Inside a 160 kg ball-shaped robot, a stub shaft on each side carries the frame in the rolling shell; it bolts to the outer face of a 20 mm frame plate with a 60 mm bore, six 9 mm holes and a 6 mm dowel hole on an 84 mm circle. Measured outward from that face, two 60 × 95 × 18 bearings stand from 50 to 86 mm with a 1.5 mm shim (0.5 to 2.5) behind them, and a 60 mm bore cup, whose end wall starts at 112 mm and whose O-ring seals on the shaft from 97 to 101 mm, both moving with the shim, clamps their inner rings by three M4 screws, while a pod of 12.5 kg with its payload is held through it by six M6 and a 5 mm dowel, all on a 47.5 mm circle. Bumps put 6 kN on the bearings, four cables pass a seal for a 35 mm bore near the outer end, frame heat should flow out to the pod through heat paste in the cup, and we need 200 a year.

The load is modest: 6 kN at 52 mm from the flange is 312 N m, and the 70 mm shoulder with its 46 mm bore sees 11 MPa. Heat conduction decides, so I turn it from hollow 6061 bar instead of steel.

A 12 mm spigot centres it in the plate. The 104 mm flange is 16 mm thick, which gives M8 × 35 screws 15 mm of thread in aluminium. The 70 mm shoulder backs the shim, and the journal is 59.98 mm, a sliding fit, because the inner rings stand still under the load. Journal and shoulder are turned in one chucking.

The end stops at 110.5 mm, so even on the thinnest shim the cup clamps the bearings and not the shaft. A 20 degree lead there lets an O-ring pass. The bore is 35 mm at the cable seal and 46 mm further in. The end screws sit in the middle of the 12.5 mm wall.

The part in FreeCAD (millimetres):

```python
"""Axle. z runs outward from the ball's centre, and the frame plate's outer face is at z = 180; the sleeve is the cup that clamps the bearings."""

import FreeCAD as App
import Part
from FreeCAD import Vector
from math import cos, hypot, radians, sin, tan

HUB_BEARING = (60, 95, 18)
SEAL_LEAD = 20  # degrees, on the end that an O-ring passes
BEARING_Z = 230
SLEEVE_END = 297
SLEEVE_FLANGE_T = 5
SHIM_T = 1.5  # peeled to between 0.5 and 2.5 at assembly
AXLE_Z, AXLE_FLANGE_D, AXLE_FLANGE_T, AXLE_PCD = 168, 104, 16, 84
AXLE_END = SLEEVE_END - SLEEVE_FLANGE_T - SHIM_T  # it ends short, so that the sleeve clamps the bearings' inner rings on the thinnest shim too
AXLE_SHOULDER_D, AXLE_BORE, AXLE_RELIEF_D, AXLE_RELIEF_Z, AXLE_END_PCD = 70, 35, 46, 250, 47.5
PLAY = 0.04
SLIDING = 0.02
LEAD = 0.5
SIDE_Z = 160
SIDE_T = 20
FRAME_X = SIDE_Z + SIDE_T
PITCH = {3: 0.5, 4: 0.7, 5: 0.8, 6: 1, 8: 1.25, 10: 1.5}  # ISO 261
DRILL_POINT = 140
UP, DOWN = Vector(0, 0, 1), Vector(0, 0, -1)


def facing(point, way):
    """The place at a point whose z points that way."""
    return App.Placement(Vector(*point), App.Rotation(UP, way))


def polar(r, angle):
    return r * cos(radians(angle)), r * sin(radians(angle))


def spots(points, z, way=UP):
    return [facing((x, y, z), way) for x, y in points]


def circle_of(count, diameter, z, way=UP, start=0):
    return spots([polar(diameter / 2, start + 360 * k / count) for k in range(count)], z, way)


def eased(*points):
    """A turned section through (r, z); a third number chamfers that corner."""
    corners = []
    for before, here, after in zip([points[-1], *points], points, [*points[1:], points[0]]):
        if len(here) == 2:
            corners.append(here)
            continue
        for other in (before, after):
            run = hypot(other[0] - here[0], other[1] - here[1])
            corners.append(tuple(here[i] + (other[i] - here[i]) * here[2] / run for i in (0, 1)))
    return corners


def turned(section):
    """A solid of revolution about z, from a closed section through (r, z)."""
    points = [Vector(r, 0, z) for r, z in section]
    face = Part.Face(Part.makePolygon(points + points[:1]))
    return face.revolve(Vector(0, 0, 0), UP, 360)


def holes(at, d, depth, drill, drilled, blind):
    """Cutters for like holes, each drilled against the z of its place."""
    end = [(0, -depth)]
    if blind:
        point = drill / 2 / tan(radians(DRILL_POINT / 2))
        end = [(drill / 2, -depth), (drill / 2, -drilled), (0, -drilled - point)]
    cutter = turned([(0, 0), (d / 2, 0), (d / 2, -depth), *end])
    return [cutter.transformed(place.toMatrix()) for place in at]


def tapped(at, thread, depth, blind=True):
    drill = round((thread - PITCH[thread]) * 10 + 0.01) / 10
    return holes(at, thread, depth, drill, depth + 2.5 * PITCH[thread], blind)


def reamed(at, d, depth, blind=False):
    return holes(at, d, depth, d - 0.15, depth + 1, blind)


SEAL_SLOPE = tan(radians(SEAL_LEAD))

AXLE_D, AXLE_FLANGE_END, SHIM_Z, AXLE_LEAD = HUB_BEARING[0], FRAME_X + AXLE_FLANGE_T, BEARING_Z - SHIM_T, 3
AXLE_SECTION = eased(
    (AXLE_RELIEF_D / 2, AXLE_Z, 1), ((AXLE_D - PLAY) / 2, AXLE_Z, 1), ((AXLE_D - PLAY) / 2, FRAME_X), (AXLE_FLANGE_D / 2, FRAME_X, LEAD),
    (AXLE_FLANGE_D / 2, AXLE_FLANGE_END, LEAD), (AXLE_SHOULDER_D / 2, AXLE_FLANGE_END), (AXLE_SHOULDER_D / 2, SHIM_Z, LEAD), ((AXLE_D - SLIDING) / 2, SHIM_Z),
    ((AXLE_D - SLIDING) / 2, AXLE_END - AXLE_LEAD), ((AXLE_D - SLIDING) / 2 - AXLE_LEAD * SEAL_SLOPE, AXLE_END),
    (AXLE_BORE / 2, AXLE_END, 1), (AXLE_BORE / 2, AXLE_RELIEF_Z + (AXLE_RELIEF_D - AXLE_BORE) / 2), (AXLE_RELIEF_D / 2, AXLE_RELIEF_Z))
AXLE_DOWEL, POD_DOWEL = (0, AXLE_PCD / 2), (0, AXLE_END_PCD / 2)
AXLE_HOLES = [
    *tapped(circle_of(6, AXLE_PCD, FRAME_X, DOWN), 8, AXLE_FLANGE_T, blind=False),
    *reamed(spots([AXLE_DOWEL], FRAME_X, DOWN), 6, AXLE_FLANGE_T),
    *tapped(circle_of(6, AXLE_END_PCD, AXLE_END), 6, 17),
    *reamed(spots([POD_DOWEL], AXLE_END), 5, 9, blind=True),
    *tapped(circle_of(3, AXLE_END_PCD, AXLE_END, start=30), 4, 12),
]

result = turned(AXLE_SECTION).cut(AXLE_HOLES)
Part.show(result)
```
